Background: a 1.5 kg drone hovers on four propellers, two of each hand. This is the one that turns anticlockwise seen from above.

Requirements, with z = 0 on the adapter's face that it rests on:

- The adapter's seat is 8 mm in diameter with flats 5.4 mm apart, up to z = 6 mm. An M5 stud goes on to z = 13 mm.
- A 10 mm toothed washer and a nut clamp it from above; the nut needs 4.5 mm of thread or more.
- The other hand's seat is 7 mm with flats 6.2 mm apart. This propeller must not fit there, nor go on upside down.
- A guard rim stands at 129.6 mm radius, its top at z = -18 mm.
- Lift: about 370 g at 6,000 rpm on 0.05 N m, and 760 g at 8,500 rpm on 0.1 N m.
- 2,000 a year, replaced often.

A blade of 120 mm radius leaves 9.6 mm to the guard's rim. Twist falls from 20.5 degrees at 46 mm radius to 8.3 at the tip, which keeps the pitch near 110 mm over the working part. The chord is widest, 28 mm, at 46 mm radius. Thickness falls from 3.8 mm at the root to 1.1 at the tip, with edges about 0.8 mm thick that a mould can fill. Lift and torque remain to be measured.

Twisted blades that are replaced often call for moulding, in PA6-GF30 for stiffness.

The hub is 13 mm across and 7 mm high. Its socket, 8.15 mm with flats 5.55 mm apart, drives on the adapter's flats and can't pass the other hand's 6.2 mm. The socket is 6.2 mm deep, so the hub rests on the adapter's face and not on the end of the seat. Above it a 0.8 mm lip leaves a 5.2 mm bore: the stud passes, but upside down the seat doesn't.

CAD program (FreeCAD, mm):

```python
"""Propeller CCW."""

import math

import FreeCAD as App
import Part
from FreeCAD import Vector

DRAFT = 1


def polar(r, angle):
    return r * math.cos(math.radians(angle)), r * math.sin(math.radians(angle))


PROP_HUB_D, PROP_HUB_H, PROP_MID, PROP_EDGE, PROP_LEAD = 13, 7, 2.5, 0.8, 0.3
BLADE = ((4.5, 7, 3.8, 2), (12, 11, 3.7, 11), (22, 19, 3.3, 20), (34, 26, 2.9, 23), (46, 28, 2.6, 20.5), (58, 27, 2.4, 17),
         (70, 24.5, 2.2, 14), (82, 21.5, 2, 12), (94, 18, 1.8, 10.5), (105, 14, 1.5, 9.5), (114, 9.5, 1.3, 8.7), (120, 4, 1.1, 8.3))
SEAT_CCW = (8, 5.4)
PROP_PLAY = 0.15
PROP_LIP, PROP_BORE = 0.8, 5.2                                             # the lip round the drilled bore closes the seat, so that a propeller won't go on upside down
LEAD_IN = 0.3


def slope(height, angle=DRAFT):
    return height * math.tan(math.radians(angle))


def outline(points):
    """A closed straight-sided sketch."""
    corners = [Vector(0, y, z) for y, z in points]
    return Part.Face(Part.makePolygon(corners + corners[:1]))


def blade_section(radius, chord, thick, angle):
    """A flat-bottomed aerofoil across the blade; its leading edge is at +y."""
    width, rise = polar(chord, angle)
    at = lambda along, up: Vector(radius, width * (PROP_LEAD - along), PROP_MID + rise * (PROP_LEAD - along) + up)
    back = [(0, 0), (0.1, 0.62), (0.33, 1), (0.66, 0.7), (1, 0)]
    spline = Part.BSplineCurve()
    spline.interpolate([at(along, PROP_EDGE / 2 + (thick - PROP_EDGE) * up) for along, up in back])
    base = Part.makePolygon([at(1, PROP_EDGE / 2), at(1, -PROP_EDGE / 2), at(0, -PROP_EDGE / 2), at(0, PROP_EDGE / 2)])
    return Part.Wire([spline.toShape()] + base.Edges)


def two_flats(d, across):
    r, y = d / 2, across / 2
    x = math.sqrt(r ** 2 - y ** 2)
    return Part.Face(Part.Wire([
        Part.LineSegment(Vector(-x, -y, 0), Vector(x, -y, 0)).toShape(),
        Part.Arc(Vector(x, -y, 0), Vector(r, 0, 0), Vector(x, y, 0)).toShape(),
        Part.LineSegment(Vector(x, y, 0), Vector(-x, y, 0)).toShape(),
        Part.Arc(Vector(-x, y, 0), Vector(-r, 0, 0), Vector(-x, -y, 0)).toShape(),
    ]))


def make_blade():
    return Part.makeLoft([blade_section(*row) for row in BLADE], True, False, False, 8)


blade = make_blade()
seat = SEAT_CCW

r = PROP_HUB_D / 2
hub = outline([(0, 0), (r - slope(PROP_MID), 0), (r, PROP_MID), (r - slope(PROP_HUB_H - PROP_MID), PROP_HUB_H), (0, PROP_HUB_H)])
propeller = hub.revolve(Vector(0, 0, 0), Vector(0, 0, 1), 360)
propeller = propeller.multiFuse([blade, blade.rotated(Vector(0, 0, 0), Vector(0, 0, 1), 180)]).removeSplitter()
propeller = propeller.cut(two_flats(*(size + PROP_PLAY for size in seat)).extrude(Vector(0, 0, PROP_HUB_H - PROP_LIP)))

# the mouth of the seat, on the underside of the hub
mouth = [e for e in propeller.Edges
         if all(abs(v.Z) < 1e-4 and math.hypot(v.X, v.Y) < r - 1 for v in e.Vertexes)]
propeller = propeller.makeChamfer(LEAD_IN, mouth)
propeller = propeller.cut(Part.makeCylinder(PROP_BORE / 2, PROP_HUB_H + 2, Vector(0, 0, -1)))

result = propeller
Part.show(result)
```
